Needed: an end fitting for the tubular brace between a drone's legs, which lets the brace pivot in a clamp on the leg.

- Datum: the pivot's axis; x along the brace, away from the leg.
- Brace: aluminium tube, 22 mm outside, 1.5 mm wall, cut off at x = 19.2. A 4.3 mm hole crosses it at x = 30, parallel to the pivot.
- Clamp: a slot about 5.3 mm wide at the pivot, with an M4 screw through it. Anything thicker must stay beyond x = 14, so that the brace can stand up to 12° off square.
- The leg's tube is 27.5 mm behind the pivot.
- Pull or push: 210 N in a hard landing.
- Water shouldn't run freely into the tube.
- Total: 2,400 a year.

A tongue at one end and a cup at the other meet all of this in one moulding. Flattening the tube's own end would save a part, and its doubled wall would take the pull at 18 MPa, which aluminium carries easily. But the flat would be only 3 mm thick, 2.3 mm loose in the clamp's slot, and its folds wouldn't close tight against the water.

The tongue is 18 mm wide and about 4.8 mm thick at the pivot. 210 N on a 4 mm screw then presses with 11 MPa, which PA6-GF30 carries easily. The tongue ends 7 mm behind the pivot, well clear of the leg. It thickens into the cup at x = 16, outside the clamp's swing.

The cup goes over the tube for 31 mm, with a wall of about 2.4 mm and a closed floor against the water. Its bore tapers from 22.65 mm at the mouth to 22.05 mm at the floor, so the tube enters easily and ends up snug.

One M4 screw through cup and tube takes the pull. Both holes are drilled after moulding, so the mould needs only a plain core pin.

The part in CadQuery (millimetres):

```python
"""Brace end."""

import math
import cadquery as cq

SEAT_DRAFT = 0.6
BRACE_D = 22
BRACE_START = 19
BRACE_SLEEVE = 50
BRACE_SCREW = 30


def slope(degrees):
    return math.tan(math.radians(degrees))


BRACE_END_HOLES = [(0, 0), (BRACE_SCREW, 0)]

# The sleeve and its floor, with the tapered room for the brace
foot = BRACE_START - 3
outer_r = (BRACE_D + 5.4) / 2
room_r = (BRACE_D + 0.65) / 2
sleeve = (
    cq.Workplane("XY")
    .polyline([
        (foot, 0),
        (foot, outer_r - (BRACE_SLEEVE - foot) * slope(SEAT_DRAFT)),
        (BRACE_SLEEVE, outer_r),
        (BRACE_SLEEVE, room_r),
        (BRACE_START, room_r - (BRACE_SLEEVE - BRACE_START) * slope(0.55)),
        (BRACE_START, 0),
    ])
    .close()
    .revolve(360, (0, 0, 0), (1, 0, 0))
)

# The flat tongue narrows towards its tip
tongue = (
    cq.Workplane("ZY", origin=(foot, 0, 0))
    .placeSketch(cq.Sketch().rect(5.1, 18).vertices().fillet(1))
    .extrude(foot + 7, taper=SEAT_DRAFT)
)

holes = (
    cq.Workplane("XY")
    .pushPoints(BRACE_END_HOLES)
    .circle(4.3 / 2)
    .extrude(BRACE_D, both=True)
)

result = sleeve.union(tongue).cut(holes)
```
